A thumb opens the rollers of a filament extruder with this part, which a 3 mm pin carries at (13, -2.5), between faces at z 6.2 and 16.5, from the centre of the motor's face (x right, y up, z forward). It holds an 11 mm roller, z 9.1 to 16.8, with a 0.5 mm washer at each end, on a 3 x 14 mm pin at (7.2, 13.2), and an M3 nut that a screw draws left with up to 147 N at y 5, z 9.6, from x 10.8. The housing's inside runs from z 2.2 to 19.3 (21.2 round the roller's pin); the roof, its top at y 21, has an opening from x 9.2 to 13.9 and z 6.5 to 21.4, which allows 3 degrees of swing. At most 35 N at its end may open it, 65 N there must not harm it; 100,000 a year.

The screw's pull has 7.5 mm of leverage about the pin. A paddle 23 mm long, leaning out at 45 degrees above the roof, gives the thumb 39 mm, so 147 x 7.5 / 39 = 28 N opens it.

The weak place is the top of the fork that holds the roller. There 65 N makes at most 1.7 N m, and the two rails, 3.5 mm thick and together about 6.5 mm wide, see some 125 MPa. Aluminium A380 yields at 160, so a die casting will do. The fork's corners have a 1 mm radius, and cheeks run up past them.

The fork is 8.9 mm wide for 8.7 mm of roller and washers. Its pin is pressed from the front against a 0.5 mm step in the rear ear, so it can't leave that way. Both pin holes are reamed after casting.

The nut lies in a hexagonal pocket. Half of the pocket's floor falls away, so that the nut rocks as the lever swings and doesn't bend the screw.

The model, in FreeCAD:

```python
"""Lever."""

import FreeCAD as App
import Part
from FreeCAD import Vector
from math import acos, atan2, cos, hypot, radians, sin, sqrt, tan

SIDE = 42
NUT_H = 2.4
IDLER_PIN = 14
PIN_PRESS_D = 2.99
PIN_RUN_D = 3.05
PIN_ROOM = 0.3
LEAD_IN = 0.2
MODULE, WHEEL_TEETH = 0.5, 42
WHEEL_X = -2.8
PINION_TEETH = 12
CENTRES = MODULE * (PINION_TEETH + WHEEL_TEETH) / 2
ROLLER_Y = sqrt(CENTRES**2 - WHEEL_X**2)
COUPLING_TEETH = 20
BAND_W = 2.2
ROLLER_BACK = 9.1
IDLER_FLOAT = 0.1
WASHER_T = 0.5
ROLLER_PITCH = MODULE * COUPLING_TEETH
FILAMENT_Z = 15.7
IDLER_X, ROLLER_FRONT = WHEEL_X + ROLLER_PITCH, FILAMENT_Z + BAND_W / 2
PLATE = 2.2
DEPTH = 23
GROOVE_Y = 5
DRAFT = 2
OUTER_DRAFT = 1
CEILING = 19.2
FRONT_WALL_Z = 19.3
ROOM_R = 1
ROOT_R = 0.5
BOSS_D = 5.6
PIVOT = (13, -2.5)
PIVOT_BACK, PIVOT_FRONT, PAD_TOP = 6.2, 16.5, 2.2  # the lever's hub lies between two pads; its pin is pressed into the rear one, down to the plate
WINDOW_FLOOR = CEILING + 0.1
LEVER_X, LEVER_T, LEVER_BACK, LEVER_FRONT = 9.2, 3.5, 6.7, 21.2
KNEE_Y, KNEE_R, LEVER_EDGE = 24.3, 1.5, 0.4
PADDLE_ANGLE, PADDLE_LENGTH, PADDLE_T = 45, 23, 3.2
EYE_W, EYE_LENGTH, EYE_AT = 8, 16.5, 11.3
STROKE, PLAY = 3, 0.15  # 3 degrees open the rollers from 1.4 to 2.2 mm
EAR_R, FORK_REACH, FORK_SLOPE, FORK_R = 3, 5.5, 30, 1
NECK_Y, CHEEK_TOP = 19.6, 20.3  # the shoulder and the ears' cheeks rise past the fork, and carry the thumb's moment round its corners
EAR_BACK = 6.4
EAR_STEP = 0.5
EAR_STEP_D = 2.2
NUT_X, NUT_POCKET, SCREW_PASS_D = 10.8, 5.8, 4.3  # the side wall keeps the nut in its pocket when the screw is out
IDLER_PIN_Z = EAR_BACK + EAR_STEP
EAR_FRONT = IDLER_PIN_Z + IDLER_PIN
LEVER_W = LEVER_FRONT - LEVER_BACK
TENSION_Z = 9.6
ACROSS = App.Rotation(Vector(0, 1, 0), Vector(0, 0, 1), Vector(1, 0, 0))  # outlines in Y and Z, extruded along X
PADDLE = App.Placement(
    Vector(LEVER_X, KNEE_Y, LEVER_BACK + LEVER_W / 2),
    App.Rotation(
        Vector(cos(radians(PADDLE_ANGLE)), sin(radians(PADDLE_ANGLE)), 0),
        Vector(0, 0, -1),
        Vector(-sin(radians(PADDLE_ANGLE)), cos(radians(PADDLE_ANGLE)), 0),
    ),
)


def tangent_point(point, centre, radius, side):
    """Where a line from the point touches the circle; side 1 is counterclockwise of the point, -1 clockwise."""
    dx, dy = point[0] - centre[0], point[1] - centre[1]
    angle = atan2(dy, dx) + side * acos(radius / hypot(dx, dy))
    return centre[0] + radius * cos(angle), centre[1] + radius * sin(angle)


def rectangle(length, width, inset=0):
    """A centred rectangle, moved inward by the inset."""
    x, y = length / 2 - inset, width / 2 - inset
    return Part.makePolygon([Vector(-x, -y), Vector(x, -y), Vector(x, y), Vector(-x, y), Vector(-x, -y)])


def slot(length, width, inset=0):
    """A centred slot along X, moved inward by the inset."""
    x, r = (length - width) / 2, width / 2 - inset
    return Part.Wire([
        Part.makeLine(Vector(-x, -r), Vector(x, -r)),
        Part.Arc(Vector(x, -r), Vector(x + r, 0), Vector(x, r)).toShape(),
        Part.makeLine(Vector(x, r), Vector(-x, r)),
        Part.Arc(Vector(-x, r), Vector(-x - r, 0), Vector(-x, -r)).toShape(),
    ])


def rounded(corners, inset=0):
    """An outline round counterclockwise corners (x, y, radius), moved inward by the inset. Hollow corners have a negative radius."""
    turns = []
    for i, (x, y, radius) in enumerate(corners):
        corner = Vector(x, y, 0)
        before = Vector(*corners[i - 1][:2])
        after = Vector(*corners[(i + 1) % len(corners)][:2])
        first, last = [Vector(0, 0, 1).cross(side).normalize() for side in (corner - before, after - corner)]
        diagonal = (first + last) * (1 / (1 + first.dot(last)))
        if radius:
            centre = corner + diagonal * radius
            middle = (first + last).normalize()
            turns.append([centre - normal * (radius - inset) for normal in (first, middle, last)])
        else:
            turns.append([corner + diagonal * inset])
    edges = []
    for turn, following in zip(turns, turns[1:] + turns[:1]):
        if len(turn) > 1:
            edges.append(Part.Arc(*turn).toShape())
        edges.append(Part.makeLine(turn[-1], following[0]))
    return Part.Wire(edges)


def drafted(outline, height, draft, placement):
    """Extrudes an outline, given as a function of its inset, and narrows it by the draft."""
    far = outline(abs(height) * tan(radians(draft))).translated(Vector(0, 0, height))
    solid = Part.makeLoft([outline(0), far], True, True)
    solid.Placement = placement
    return solid


def upright_edges(solid, points):
    """The edges along Z that stand on the points."""
    return [
        edge for edge in solid.Edges
        if any(all(hypot(v.X - x, v.Y - y) < 0.01 for v in edge.Vertexes) for x, y in points)
    ]


def ear_bosses(radius):
    """The ears round the idler's pin, square toward the lever."""
    right, bottom, top = IDLER_X + radius, ROLLER_Y - radius, ROLLER_Y + radius
    outline = Part.Wire([
        Part.Arc(Vector(IDLER_X, top), Vector(IDLER_X - radius, ROLLER_Y), Vector(IDLER_X, bottom)).toShape(),
        Part.makePolygon([Vector(IDLER_X, bottom), Vector(right, bottom), Vector(right, top), Vector(IDLER_X, top)]),
    ])
    bosses = Part.Face(outline).extrude(Vector(0, 0, DEPTH))
    return bosses.makeFillet(ROOM_R, upright_edges(bosses, [(right, bottom), (right, top)]))


def lever_profile():
    """The lever seen from the front, without its ears."""
    right, hub = LEVER_X + LEVER_T, BOSS_D / 2
    ankle, pad, pad_top = PIVOT[1] + hub + 1, NUT_X + NUT_H, GROOVE_Y + NUT_POCKET / 2 + 0.6
    tip = [PADDLE.multVec(Vector(PADDLE_LENGTH + 1, 0, -depth)) for depth in (PADDLE_T, 0)]
    inner_knee = tip[0].y - (tip[0].x - right) * tan(radians(PADDLE_ANGLE))
    left_foot, right_foot = (LEVER_X, ankle - 0.25), (pad, ankle + 0.25)
    left_hub = tangent_point(left_foot, PIVOT, hub, 1)
    right_hub = tangent_point(right_foot, PIVOT, hub, -1)
    points = [
        right_hub,
        right_foot,
        (pad, pad_top),
        (right, pad_top + 1),
        (right, inner_knee),
        (tip[0].x, tip[0].y),
        (tip[1].x, tip[1].y),
        (LEVER_X, KNEE_Y),
        left_foot,
        left_hub,
    ]
    outline = Part.Wire([
        Part.Arc(Vector(*left_hub), Vector(PIVOT[0], PIVOT[1] - hub), Vector(*right_hub)).toShape(),
        Part.makePolygon([Vector(*point) for point in points]),
    ])
    profile = Part.Face(outline).extrude(Vector(0, 0, DEPTH))
    knees = [(right, inner_knee), (LEVER_X, KNEE_Y)]
    profile = profile.makeFillet(KNEE_R, upright_edges(profile, knees))
    pad_corners = [right_foot, (pad, pad_top), (right, pad_top + 1)]
    return profile.makeFillet(ROOM_R, upright_edges(profile, pad_corners))


def lever_fork():
    """The room for the idler and its washers, which narrows toward the right."""
    back, front = ROLLER_BACK - WASHER_T - IDLER_FLOAT, ROLLER_FRONT + WASHER_T + IDLER_FLOAT
    sections = []
    for x in (IDLER_X - EAR_R - 1, LEVER_X + LEVER_T):
        height = 2 * (FORK_REACH - (x - LEVER_X) * tan(radians(FORK_SLOPE)))
        width = front - back + 2 * (LEVER_X + LEVER_T - x) * tan(radians(OUTER_DRAFT))
        sections.append(rectangle(height, width).translated(Vector(0, 0, x)))
    fork = Part.makeLoft(sections, True, True)
    fork = fork.makeFillet(FORK_R, [edge for edge in fork.Edges if edge.BoundBox.ZLength > 1])
    fork.Placement = App.Placement(Vector(0, ROLLER_Y, (back + front) / 2), ACROSS)
    return fork


def paddle_eye():
    """The paddle's opening, drafted both ways from its middle."""
    middle = PADDLE.multiply(App.Placement(Vector(EYE_AT, 0, -PADDLE_T / 2), App.Rotation()))
    upper, lower = [
        drafted(lambda inset: slot(EYE_LENGTH, EYE_W, inset), height, -DRAFT, middle)
        for height in (PADDLE_T, -PADDLE_T)
    ]
    return upper.fuse(lower)


def nut_pocket():
    """Keeps the nut from turning. The upper half of its floor falls away, so that the nut rocks on the middle as the lever swings."""
    corner = NUT_POCKET / 2 / cos(radians(30))
    corners = [(corner * cos(radians(a)), corner * sin(radians(a)), ROOT_R) for a in range(30, 360, 60)]
    slope = radians(STROKE + 1)
    fall = NUT_POCKET * tan(slope)
    ease = LEAD_IN / 2  # the floor bends over a narrow strip, so that its rounded rim runs on without a break
    bend_r = ease / tan(slope / 2)
    bend = [
        Vector(0, -ease),
        Vector(-bend_r * (1 - cos(slope / 2)), bend_r * sin(slope / 2) - ease),
        Vector(-ease * sin(slope), ease * cos(slope)),
    ]
    outline = Part.Wire([
        Part.Arc(*bend).toShape(),
        Part.makePolygon([
            bend[2],
            Vector(-fall, NUT_POCKET),
            Vector(-1, NUT_POCKET),
            Vector(-1, -NUT_POCKET),
            Vector(0, -NUT_POCKET),
            bend[0],
        ]),
    ])
    floor = Part.Face(outline).extrude(Vector(0, 0, DEPTH)).translated(Vector(NUT_X, GROOVE_Y, 0))
    pocket = drafted(
        lambda inset: rounded(corners, inset),
        LEVER_T,
        -DRAFT,
        App.Placement(Vector(NUT_X - ROOT_R, GROOVE_Y, TENSION_Z), ACROSS),
    ).cut(floor)
    rim = [
        edge for edge in pocket.Edges
        if max(v.X for v in edge.Vertexes) < NUT_X + 0.01 and edge.Length < NUT_POCKET
    ]
    return pocket.makeFillet(LEAD_IN, rim)


def lever_casting():
    leg_back, leg_front, step = PLATE + PLAY, FRONT_WALL_Z - PLAY, WINDOW_FLOOR + 0.4
    beyond_mitre = Part.makeBox(4 * SIDE, 2 * SIDE, 4 * SIDE, Vector(-2 * SIDE, 0, -2 * SIDE))
    beyond_mitre.Placement = App.Placement(
        Vector(LEVER_X, KNEE_Y, 0), App.Rotation(Vector(0, 0, 1), -PADDLE_ANGLE / 2)
    )

    # leg, wider inside the housing than above it, and narrowest at the hub
    foot, ankle, shoulder, top = PIVOT[1] - BOSS_D, PIVOT[1] + BOSS_D, CEILING - 0.9, KNEE_Y + 1
    heel, hub_back, hub_front = PAD_TOP + 2 * PIN_ROOM, PIVOT_BACK + PLAY, PIVOT_FRONT - PLAY
    inside = 2 * hub_back - leg_back  # the heel's slope runs on into the hub
    corners = [
        (heel - ROOT_R, inside, 0), (heel + ROOT_R, leg_back, 0), (shoulder, leg_back, 0),
        (NECK_Y, LEVER_BACK, -ROOT_R), (top, LEVER_BACK, 0), (top, LEVER_FRONT, 0), (step, LEVER_FRONT, 0),
        (step, leg_front, -ROOT_R), (ankle, leg_front, 0), (ankle, inside, 0),
    ]
    hub = drafted(
        lambda inset: rectangle(shoulder - foot, hub_front - hub_back, inset),
        2 * LEVER_T,
        OUTER_DRAFT,
        App.Placement(Vector(LEVER_X, (foot + shoulder) / 2, (hub_back + hub_front) / 2), ACROSS),
    )
    leg = drafted(
        lambda inset: rounded(corners, inset),
        2 * LEVER_T,
        OUTER_DRAFT,
        App.Placement(Vector(LEVER_X, 0, 0), ACROSS),
    )
    leg = leg.fuse(hub).removeSplitter()

    # paddle
    paddle = drafted(
        lambda inset: slot(2 * PADDLE_LENGTH, LEVER_W, inset), -2 * PADDLE_T, OUTER_DRAFT, PADDLE
    )
    casting = leg.cut(beyond_mitre).fuse(paddle.common(beyond_mitre))
    casting = casting.common(lever_profile()).cut(paddle_eye()).removeSplitter()
    outward = PADDLE.Rotation.multVec(Vector(0, 0, 1))
    thumb_face = max(casting.Faces, key=lambda face: face.CenterOfMass.dot(outward))
    rim = [edge for edge in thumb_face.Edges if edge.BoundBox.XLength > LEVER_EDGE]
    chamfered = casting.makeChamfer(LEVER_EDGE, rim)

    # ears for the idler's pin
    idler = (IDLER_X, ROLLER_Y)
    cheek_x, cheek_foot = LEVER_X + LEVER_EDGE, ROLLER_Y - FORK_REACH + 0.5
    cheek_right = LEVER_X + 2 * LEVER_T
    points = [
        (cheek_right, cheek_foot),
        (cheek_right, CHEEK_TOP),
        (cheek_x, CHEEK_TOP),
        tangent_point((cheek_x, CHEEK_TOP), idler, EAR_R, 1),
        tangent_point((cheek_x, cheek_foot), idler, EAR_R, -1),
        (cheek_x, cheek_foot),
        (cheek_right, cheek_foot),
    ]
    cheeks = Part.Face(Part.makePolygon([Vector(*point) for point in points])).extrude(Vector(0, 0, DEPTH))
    casting = chamfered.cut(cheeks).fuse(casting.common(cheeks)).removeSplitter()  # the leg's chamfers end on the cheeks
    bosses = ear_bosses(EAR_R)
    for ears, right, back, front in (
        (cheeks, LEVER_X, LEVER_BACK, leg_front),
        (bosses, IDLER_X + EAR_R, EAR_BACK, EAR_FRONT),
    ):
        block = drafted(
            lambda inset: rectangle(3 * FORK_REACH, front - back, inset),
            -3 * EAR_R,
            OUTER_DRAFT,
            App.Placement(Vector(right, ROLLER_Y, (back + front) / 2), ACROSS),
        )
        casting = casting.fuse(ears.common(block)).removeSplitter()
    return casting.cut(lever_fork()).cut(nut_pocket())


lever = (
    lever_casting()
    .cut(Part.makeCylinder(PIN_RUN_D / 2, DEPTH, Vector(*PIVOT)))
    .cut(Part.makeCylinder(PIN_PRESS_D / 2, IDLER_PIN, Vector(IDLER_X, ROLLER_Y, IDLER_PIN_Z)))
    .cut(Part.makeCylinder(EAR_STEP_D / 2, EAR_FRONT, Vector(IDLER_X, ROLLER_Y, 0)))
    .cut(Part.makeCylinder(SCREW_PASS_D / 2, LEVER_T, Vector(NUT_X - LEVER_T, GROOVE_Y, TENSION_Z), Vector(1, 0, 0)))
)

result = lever
Part.show(result)
```
